The rear skirt of a driverless truck has an opening for its sensors, and we need the removable panel that fills it. Positions are (x from the centreline, height above the floor), in mm.

The opening is 502 wide between the skirt's two ends and runs from 38 to 245. Behind it, two steel strips with M10 threads at x ±219, heights 82 and 182, have their faces 12 behind the skirt's outer face. The panel should finish flush.

A safety scanner, 84 wide and from 92 to 210 high, sits in the middle and reaches 16 in behind the outer face. Its bracket is held by two M6 screws at (±45, 56), from outside. Its 5 mm lead goes in through a 14 mm liner at (80, 84). Two ultrasonic sensors with M18 barrels look out at (±122, 187). The panel may be bumped. One per truck, 200 a year.

Since the strips lie 12 mm behind the outer face, 12 mm plate finishes flush. It also stands up to bumps and gives the M18 sensors a full thread to screw into. S235 is enough.

The panel measures 498 × 207 mm, so it has 2 mm of play at each end. Four 11 mm holes take M10 screws into the strips, and the whole panel comes off with its sensors in place.

The scanner sits partly inside the skirt, through a window of 86 × 130 mm between heights 87 and 217. That leaves 1 mm on each side of it. Below the window, 49 mm of plate remain for the bracket's two M6 threads.

The window, the screw and lead holes and the sensors' holes are laser-cut with the outline. The two M6 holes are too small for the laser in 12 mm plate, so they are drilled. The program draws threaded holes at their full 6 and 18 mm; they are made 5 mm for M6 and 17 mm for the sensors' M18 × 1, and then tapped. Corner radii of 3 mm outside and 6 mm in the window leave no sharp corners.

CAD program (CadQuery, mm):

```python
"""Rear panel."""

import cadquery as cq

SIDE_T = 12
SKIRT_LOW, SKIRT_TOP = 38, 245
PANEL_HALF = 250
PANEL_SCREWS = [(s * 219, z) for s in (1, -1) for z in (82, 182)]
SONAR_X, SONAR_Z = 122, 187
SCANNER_LEAD_AT = (80, 84)
SCANNER_LEAD_HOLE = 14
SCANNER_Z = 92
SCANNER_BRACKET_SCREWS = [(s * 45, 56) for s in (1, -1)]
SIDES = (1, -1)
CLEARANCE = {3: 3.4, 4: 4.5, 5: 5.5, 6: 6.6, 8: 9, 10: 11, 12: 13.5, 16: 17.5}

window = (
    cq.Workplane("XZ")
    .moveTo(0, SCANNER_Z + 60)
    .rect(86, 130)
    .extrude(-SIDE_T)
    .edges("|Y")
    .fillet(6)
)

panel = (
    cq.Workplane("XZ")
    .moveTo(0, (SKIRT_LOW + SKIRT_TOP) / 2)
    .rect(2 * PANEL_HALF - 2, SKIRT_TOP - SKIRT_LOW)
    .extrude(-SIDE_T)
    .edges("|Y")
    .fillet(3)
    .cut(window)
    .pushPoints([SCANNER_LEAD_AT])
    .hole(SCANNER_LEAD_HOLE)
)
for d, places in ((CLEARANCE[10], PANEL_SCREWS), (6, SCANNER_BRACKET_SCREWS), (18, [(s * SONAR_X, SONAR_Z) for s in SIDES])):
    panel = panel.pushPoints(places).hole(d)

result = panel
```
